This is the left wall of a flying tracked robot's body. It holds the tubes that carry rotors and tracks. Datum: mid-length (y), ground (z), mm.

- Four 30 mm tubes cross at y ±300, z 181 and 349. Each has a clamp inside with four M3 screws on a 20 mm radius, at 30, 120, 210 and 300° from the outward direction, turning toward the roof (upper) or floor (lower).
- Four speed controllers outside at y ±59, z 229 and 295; M3 on 75 × 41.
- Their leads enter at y ±15 and ±108, same heights, through grommets for upright 32 × 12 slots.
- Floor: 1 mm thick, underside z 162, tabs 120, 190 and 170 long at y −205, −29 and 178. Rails below reach z 154.
- Roof: 4 mm thick on z 376, 612 long, notched for 50 mm tabs at y ±125 and ±230, and a 90 mm one at 0.
- Hard landing: 1,840 N at one tube.
- Two a year.

The landing load comes first. Four M3 screws share 1,840 N, so each bears 460 N on 3 × 1 mm of sheet, or 153 MPa. 7075-T6 yields near 500, so 1 mm is enough.

Everything mounts flat, so the wall is one laser-cut blank with no bends, anodised black. A new outline costs only a new cutting file.

The tube holes are 30.2 mm, so a tube slides through before its clamp is tightened. At both ends the outline swells to 25.5 mm from each tube's axis, which leaves 10.4 mm of metal beyond the hole.

The floor's tabs enter 1.2 mm slots. On top, five tabs stand 4 mm high and end flush with the roof's face. The lower edge goes down to z 153 and covers the rails. Eight upright slots take the lead grommets.

The part in build123d (millimetres):

```python
"""Side wall, drawn flat: x here is the robot's y, y is its z (height above ground), and the inner face lies on z = 0."""

import math
from build123d import *

ROTOR_Y = 300
LOWER_Z, UPPER_Z = 181, 349  # the cross tubes
M3_CLEAR = 3.4
WALL = 1
BODY_Y = 306
BODY_BOTTOM, BODY_TOP = 153, 380
FLOOR_Z = 162  # underside
ROOF_T = 4
ROOF_Z = BODY_TOP - ROOF_T
EAR_R = 25.5  # the side wall round a tube
SLOT_PLAY = 0.2
FLOOR_TABS = [(-205, 120), (-29, 190), (178, 170)]  # middle and length
ROOF_TABS = [(-230, 50), (-125, 50), (0, 90), (125, 50), (230, 50)]
TUBE_D = 30
TUBE_SEAT = TUBE_D + 0.2  # the tube slides through walls and clamps until the pinch screws are tightened
COLLAR_SCREW_R, COLLAR_SCREW_ANGLES = 20, (30, 120, 210, 300)
ESC_SCREWS = (75, 41)
ESC_Y, ESC_Z = 59, (229, 295)
WIRE_SLOT_Y = (15, 108)
WIRE_SLOT = (32, 12)


def polar(centre, radius, degrees):
    return centre[0] + radius * math.cos(math.radians(degrees)), centre[1] + radius * math.sin(math.radians(degrees))


def grid(w, h):
    return [(i * w / 2, j * h / 2) for i in (-1, 1) for j in (-1, 1)]


def rounded(corners):
    """A polygon through (x, y, radius of that corner)."""
    face = Face(Wire.make_polygon([c[:2] for c in corners]))
    for x, y, radius in corners:
        if radius:
            face = face.fillet_2d(radius, [face.vertices().sort_by_distance((x, y, 0))[0]])
    return face if face.normal_at().Z > 0 else -face


def holes(points, d):
    with BuildSketch(mode=Mode.PRIVATE) as sketch:
        with Locations(*points):
            Circle(d / 2)
    return sketch.sketch


def slots(places, width=WALL + SLOT_PLAY):
    """Slots for tabs: (x, y, length of the tab)."""
    with BuildSketch(mode=Mode.PRIVATE) as sketch:
        for x, y, length in places:
            with Locations((x, y)):
                SlotCenterToCenter(length + SLOT_PLAY, width)
    return sketch.sketch


def side_wall():
    tubes = [(k * ROTOR_Y, z) for k in (-1, 1) for z in (LOWER_Z, UPPER_Z)]
    top = [c for y, length in ROOF_TABS for c in ((y - length / 2, ROOF_Z, 0.5), (y - length / 2, BODY_TOP, 1), (y + length / 2, BODY_TOP, 1), (y + length / 2, ROOF_Z, 0.5))]
    reach = ROTOR_Y + EAR_R
    end = [(BODY_Y, ROOF_Z, 0), (reach, UPPER_Z + 13, 14), (reach, UPPER_Z - 16, 16), (BODY_Y, UPPER_Z - 28, 4),
           (BODY_Y, LOWER_Z + 28, 4), (reach, LOWER_Z + 16, 16), (reach, LOWER_Z - 13, 14), (BODY_Y + 2, BODY_BOTTOM, 14)]
    outline = rounded(top + end + [(-y, z, r) for y, z, r in end[::-1]])
    with BuildSketch() as wall:
        add(outline)
        add(holes(tubes, TUBE_SEAT), mode=Mode.SUBTRACT)
        for y, z in tubes:
            ring = [polar((0, 0), COLLAR_SCREW_R, a) for a in COLLAR_SCREW_ANGLES]
            add(holes([(y + math.copysign(1, y) * u, z + (v if z == UPPER_Z else -v)) for u, v in ring], M3_CLEAR), mode=Mode.SUBTRACT)
        add(holes([(k * ESC_Y + u, z + v) for k in (-1, 1) for z in ESC_Z for u, v in grid(*ESC_SCREWS)], M3_CLEAR), mode=Mode.SUBTRACT)
        with Locations(*[(k * y, z) for k in (-1, 1) for y in WIRE_SLOT_Y for z in ESC_Z]):
            SlotOverall(*WIRE_SLOT, rotation=90, mode=Mode.SUBTRACT)
        add(slots([(y, FLOOR_Z + WALL / 2, length) for y, length in FLOOR_TABS]), mode=Mode.SUBTRACT)
    return wall.sketch


sketch = side_wall()
thickness = WALL

with BuildPart() as part:
    extrude(sketch, amount=thickness, dir=(0, 0, 1))

result = part.part
```
